A drain sump has three outlet spigots and uses one; this part shuts another, watertight, and the plumber must be able to pull it out by hand to change sides. From the spigot's tip inward, the bore is 46.1 mm after a 2 mm chamfer and narrows by 0.5° a side. The spigot is 50.1 mm across outside, and a bracket hooks closely over it. A foam stopper stands 2 mm outside the tip. The seal is a standard O-ring, 40 x 3.5 mm. Water stands up to 100 mm deep behind the plug, 1 kPa, and may be hot. Two go into each set, 60,000 a year.

Water pushes with 1,669 mm² x 0.001 MPa = 1.7 N, so the ring's friction and the stopper behind are enough, and no latch is needed.

The plug is a thin polypropylene cup. Its flange is 50.1 mm across, flush with the spigot so the bracket passes, and 2 mm thick to fill the room left. The O-ring sits on a plain seat 40.8 mm across, stretched by 2%. The gap to the bore is 2.64 mm, which squeezes the cord by 24%.

A full groove would need a split mould and put a seam under the ring. I use a shoulder on the outer side only: fitting and water pressure both push the ring against it. A 0.2 mm bead at the nose keeps the ring on before fitting. When the plug is pulled, little else holds the ring, so the plumber must look that it came along. A 2 mm rib across the hollow is the grip. Dry, the plug can't be pulled out by hand: at this squeeze a ring of 70 Shore presses with some 3 N/mm, 420 N round its 139 mm, and at a friction of 0.5 that takes about 200 N, far more than fingers can pull on the rib. So the ring is coated with silicone grease before the plug is fitted. At a friction of 0.1 to 0.15 this brings the pull down to some 40 to 60 N, and less if the plug is twisted as it is pulled, which fingers can manage on the rib. It is still far more than the water's 1.7 N. Mineral grease won't do, as it swells the ring's EPDM.

The model, in CadQuery:

```python
"""Port plug. Fits any of the three ports. The O-ring is stretched over a low bead onto a seamless seat;
fitting and the water's pressure both push it against the shoulder. It is coated with silicone grease
before the plug is fitted, so that the plug can be pulled out by hand."""

from math import radians, tan
import cadquery as cq

FINE_DRAFT = 0.5
FINE_SLOPE = tan(radians(FINE_DRAFT))
PLAY = 0.2
PORT_D = 50.1
PORT_WALL = 2
PLUG_WALL = 2
PLUG_L = 13
PLUG_LAND = 3
GRIP_T = 2
SEAT_R = 20.4
TIP_R = PORT_D / 2
LAND_R = TIP_R - PORT_WALL - 2 * PLAY


def section(points):
    """A closed outline; a third number rounds that corner."""
    outline = [p[:2] for p in points]
    sketch = cq.Sketch().polygon(outline + outline[:1])
    for u, v, radius in (p for p in points if len(p) == 3):
        sketch = sketch.reset().vertices(cq.selectors.NearestToPointSelector((u, v, 0))).fillet(radius)
    return sketch.reset()


def turned(points):
    """A section of (radius, z) points, run round the z axis."""
    return cq.Workplane("XZ").placeSketch(section(points)).revolve(360, (0, 0, 0), (0, 1, 0))


def downward(z):
    return cq.Plane(origin=(0, 0, z), xDir=(1, 0, 0), normal=(0, 0, -1))


def plug_room():
    """The plug's hollow, with the rib across it by which it is twisted and pulled."""
    mouth, r, step, floor = LAND_R - PLUG_WALL, SEAT_R - PLUG_WALL, PLUG_LAND - PLUG_WALL, PLUG_L - PLUG_WALL
    room = turned([(0, -PLUG_WALL), (mouth, -PLUG_WALL), (mouth - PLAY / 2, step, 0.5), (r, step, 1), (r - PLAY, floor, 1), (0, floor)])
    rib = cq.Workplane(downward(floor)).rect(GRIP_T, PORT_D).extrude(PLUG_L, taper=FINE_DRAFT)
    return room.cut(rib)


nose, bead = SEAT_R - (PLUG_L - PLUG_LAND) * FINE_SLOPE, PLUG_L - PLUG_WALL
plug = turned([(0, -PLUG_WALL), (TIP_R, -PLUG_WALL), (TIP_R, 0), (LAND_R, 0, 0.5), (LAND_R - PLAY / 2, PLUG_LAND), (SEAT_R, PLUG_LAND, 0.5),
               (nose, bead), (nose + PLAY, bead + PLAY), (nose + PLAY, PLUG_L - 1), (nose - 1, PLUG_L), (0, PLUG_L)])

result = plug.cut(plug_room())
```
